The fixed, hollow core of a fire monitor's pan joint: water rises through it while the monitor turns round it. Heights run up from the joint at its foot.

- Foot: joined for good to a cast aluminium pipe, 96 mm outside, 82 inside.
- A stop dog, 6 mm thick with a 43 mm inner radius, is fixed for good at 14 to 20 mm. A loose ring with a 93 mm bore surrounds it at 15 to 21 mm.
- Bearings of 80 mm bore at 21 to 37 and 71 to 87 mm. Between them are a 10 mm spacer and a 24 mm worm wheel, kept from turning by two 8 x 5 x 22 keys. The stack goes on from above and must be held down against the 6 kN with which the water lifts the monitor.
- A seal liner, 74 mm bore and 9 mm long, is pressed on at 95 to 104 mm.
- Loads: 545 N m of bending, 120 N m of torque, 12 bar, 60 L/s.
- 150 a year.

It must weld to a cast aluminium pipe, so it is turned from 6061-T6 tube. The dog is welded on first and the seats are finished after that. The seam at the foot comes last, 21 mm from the nearest bearing.

The bore is 66 mm, opening to 82 mm over the first 10 mm to meet the pipe without a step. That leaves a 7 mm wall under the bearings, where 545 N m give 20 MPa.

Outside, but for the circlip's groove, the steps only get smaller upward, so everything slides on from the top:
- 96 mm at the foot, with a bevel for the weld.
- An 86 mm shoulder for the dog and the first bearing, clear of the 93 mm ring.
- One 79.99 mm seat for both bearings, spacer and wheel.
- A 76.5 mm groove for a circlip that holds the stack. The 79.7 mm land above it takes the water's 6 kN at about 15 MPa.
- A 74.08 mm nose for the liner's press fit.

Two keyseats, 3 mm deep and opposite each other, share the torque.

The part in CadQuery (millimetres):

```python
"""Pan spigot. Z points up, and z = 0 lies 31 mm above the foot."""

from math import dist, radians, tan
import cadquery as cq

RISER_TOP = 564
CAST_WALL = 7
ROOT_FACE, WELD_BEVEL = 2.5, 30  # each girth weld's groove
BEVEL_LEN = round((CAST_WALL - ROOT_FACE) * tan(radians(WELD_BEVEL)), 1)
WATER_D = 66
SWIVEL_BEARING = (80, 110, 16)  # 61916
SWIVEL_Z = (0, 40)  # undersides of the two bearings, before SKIRT lowers the first
SKIRT = 10  # the first bearing sits so much lower: the jet's 545 N m then put 11 kN on each bearing
RING_T = 6
SPIGOT_SHOULDER_D, CLIP_GROOVE = 86, (76.5, 2.65)
LINER_D = 79.7
LINER_BORE = 74
LINER_Z = 64
LINER_L = 9
SPIGOT_NOSE = LINER_Z + LINER_L
SWIVEL_KEY = (8, 5, 22, 3)
PAN_Z = 595  # height of z = 0, measured from the same level as RISER_TOP
PIPE_D = 96


def section(outside, bore, start=0):
    """Half section of a round piece about Z. Steps run up from start as (diameter, length) or (from, to, length)."""
    def line(steps):
        z, points = start, []
        for *d, length in steps:
            points += [(d[0] / 2, z), (d[-1] / 2, z + length)]
            z += length
        return points

    ring = line(outside) + line(bore)[::-1]
    points = [p for k, p in enumerate(ring) if dist(p, ring[k - 1]) > 1e-6]
    return cq.Workplane("XZ").polyline(points).close()


def keyseat(key, d, z, way=1):
    """A closed keyseat on the +X or -X side of a shaft of diameter d, with its middle at z."""
    width, _, length, depth = key
    plane = cq.Plane((way * (d / 2 - depth), 0, z), (0, 0, 1), (way, 0, 0))
    return cq.Workplane(plane).slot2D(length, width).extrude(depth + 1)


def weld_end(d):
    """The first step of a turned piece that is butt-welded to a pipe of diameter d."""
    return d - 2 * (CAST_WALL - ROOT_FACE), d, BEVEL_LEN


WHEEL_HUB, CLIP_Z = SWIVEL_Z[0] + SWIVEL_BEARING[2], SWIVEL_Z[1] + SWIVEL_BEARING[2]
SWIVEL_KEY_Z = (WHEEL_HUB + SWIVEL_Z[1]) / 2

root, d, shoulder = PAN_Z - RISER_TOP, SWIVEL_BEARING[0], RING_T + 1
seat = LINER_BORE + 0.08

outside = [
    weld_end(PIPE_D),
    (PIPE_D, root - BEVEL_LEN - shoulder - SKIRT),
    (SPIGOT_SHOULDER_D, shoulder),
    (d - 0.01, SKIRT + CLIP_Z),
    CLIP_GROOVE,
    (LINER_D, LINER_Z - CLIP_Z - CLIP_GROOVE[1]),
    (seat, LINER_L - 0.8),
    (seat, seat - 1.6, 0.8),
]
bore = [
    (PIPE_D - 2 * CAST_WALL, WATER_D, 10),
    (WATER_D, root + SPIGOT_NOSE - 10),
]

piece = section(outside, bore, -root).revolve(360, (0, 0, 0), (0, 1, 0))
for side in (-1, 1):
    piece = piece.cut(keyseat(SWIVEL_KEY, d, SWIVEL_KEY_Z, side))

result = piece
```
